Between a valve's actuator and its control box there is a gap of 112 mm, and moving parts stand in it. Please design the piece that bridges it, encloses them and carries the box.

Heights count from the actuator's top face, which is flat to 96 mm across. In its middle a ring of 61.8 mm stands 2 high. Four M8 holes, threaded 11 deep, lie on a 78 mm circle at 0, 90, 180 and 270°. A 60 mm collar on the axis comes down to height 2.

The box stands on you at 112. Its neck is 104 mm outside and 98 inside, with a flange of 112 mm that is 3 thick at the rim and 4 at the neck. A two-part V ring must grip this flange and a matching one of yours. A 3 mm key in the neck at 45° has to find its place, so that the air outlets face the actuator's ports.

Parts of the box hang inside, within 41 mm of the axis, down to height 74. The hall is washed down daily. 1,800 a year.

The adapter carries only a small control box in a wet hall. At 1,800 a year I mould it in glass-filled polyamide, which doesn't rust. It widens from 95 to 98 mm toward the top, and so leaves a plain two-plate mould without slides.

The floor is 3 mm thick. Its 62 mm hole centres on the actuator's ring, and lets the 60 mm collar come down through it.

Four bosses, 31 mm high, take M8x40 screws, which reach 9 mm into the steel. They get only 2 N m, in locking compound: about 2 / (0.2 × 0.008) = 1250 N, or 19 N/mm² under each head. Beside the heads the wall bulges outward, so that it stays 3 mm thick there.

At the top a flange of 112 mm, 3 thick at the rim and 4 at the root, mirrors the box's flange for the V ring. A spigot of 97.2 mm rises 2 mm into the box's neck to centre it, and a 3.2 mm notch at 45° takes the key.

The part in FreeCAD (millimetres):

```python
"""Adapter."""

import FreeCAD as App
import Part
from FreeCAD import Vector
from math import radians, tan

RUN = 0.2
LOOSE = 0.4
MOULDED = 0.8
LEAD = 1.5
DRAFT = 1  # degrees, on mouldings
CROSS = (0, 90, 180, 270)
M8_CLEAR = 9
ACTUATOR_TOP_Z = 636
ACTUATOR_CIRCLE = 78
WALL = 3
ADAPTER_D, ADAPTER_TOP_D, ADAPTER_HOLE_D = 95, 98, 62
BULGE_D, ADAPTER_BOSS_D, ADAPTER_BOSS_H = 22, 15, 31
CLAMP_Z = 748
RIM_D, RIM_T, RIM_ROOT_T = 112, 3, 4  # the tapered flanges under the clamp ring
KEY_W, KEY_ANGLE = 3, 45  # lines the control top's outlets up with the actuator's ports
TOP_NECK_D = 104
ORIGIN, Z_AXIS = Vector(0, 0, 0), Vector(0, 0, 1)


def turned(points, datum=0):
    """A solid turned from a half section through (radius, height), with the height datum at its origin. A third size rounds that corner."""
    corners = [Vector(p[0], 0, p[1] - datum) for p in points]
    solid = Part.Face(Part.makePolygon(corners + corners[:1])).revolve(ORIGIN, Z_AXIS, 360)
    for r, z, size in (p for p in points if len(p) == 3):
        corner = [e for e in solid.Edges if type(e.Curve) is Part.Circle
                  and abs(e.Curve.Radius - r) < 1e-5 and abs(e.Curve.Center.z - (z - datum)) < 1e-5]
        solid = solid.makeFillet(size, corner)
    return solid


def cored_hole(d, depth, draft=DRAFT / 2):
    """A moulded hole that is d across at z = 0 and narrows from there down."""
    return Part.makeCone(d / 2 - depth * tan(radians(draft)), d / 2, depth, Vector(0, 0, -depth))


def crosswise(shape):
    """Four copies of the shape, round the z axis."""
    return [shape.rotated(ORIGIN, Z_AXIS, a) for a in CROSS]


datum, foot, top, pilot = ACTUATOR_TOP_Z, ADAPTER_D / 2, ADAPTER_TOP_D / 2, (TOP_NECK_D - MOULDED) / 2 - WALL
height = CLAMP_Z - datum
mouth = foot - WALL + height * tan(radians(DRAFT))
screw_r = ACTUATOR_CIRCLE / 2

part = turned([
    (0, datum), (foot, datum), (top, CLAMP_Z - RIM_ROOT_T, 1), (TOP_NECK_D / 2, CLAMP_Z - RIM_ROOT_T), (RIM_D / 2, CLAMP_Z - RIM_T),
    (RIM_D / 2, CLAMP_Z), (pilot, CLAMP_Z), (pilot, CLAMP_Z + 2), (0, CLAMP_Z + 2)], datum)

# the wall swells round the screw heads
# (the cones at -x have their seams towards the middle, clear of the wall)
bulge = Part.makeCone(BULGE_D / 2 - 1, BULGE_D / 2 + 1, height - 1, Vector(-screw_r, 0, 0))
part = part.fuse(crosswise(bulge))
part = part.cut(turned([(0, datum + WALL), (foot - WALL, datum + WALL, LEAD), (mouth, CLAMP_Z + 2), (0, CLAMP_Z + 2)], datum))

boss = Part.makeCone(ADAPTER_BOSS_D / 2 + LOOSE, ADAPTER_BOSS_D / 2, ADAPTER_BOSS_H, Vector(screw_r, 0, 0))
part = part.fuse(crosswise(boss))
head_room = Part.makeCone(ADAPTER_BOSS_D / 2, ADAPTER_BOSS_D / 2 + LEAD, height, Vector(-screw_r, 0, ADAPTER_BOSS_H))
part = part.cut(crosswise(head_room))
screw_hole = cored_hole(M8_CLEAR + RUN, ADAPTER_BOSS_H).translated(Vector(screw_r, 0, ADAPTER_BOSS_H))
part = part.cut(crosswise(screw_hole))

part = part.cut(Part.makeCylinder(ADAPTER_HOLE_D / 2, height))
key = Part.makeBox(3 * WALL, KEY_W + RUN, WALL, Vector(pilot - 1.5 * WALL, -(KEY_W + RUN) / 2, height))
part = part.cut(key.rotated(ORIGIN, Z_AXIS, KEY_ANGLE))

result = part.removeSplitter()
Part.show(result)
```
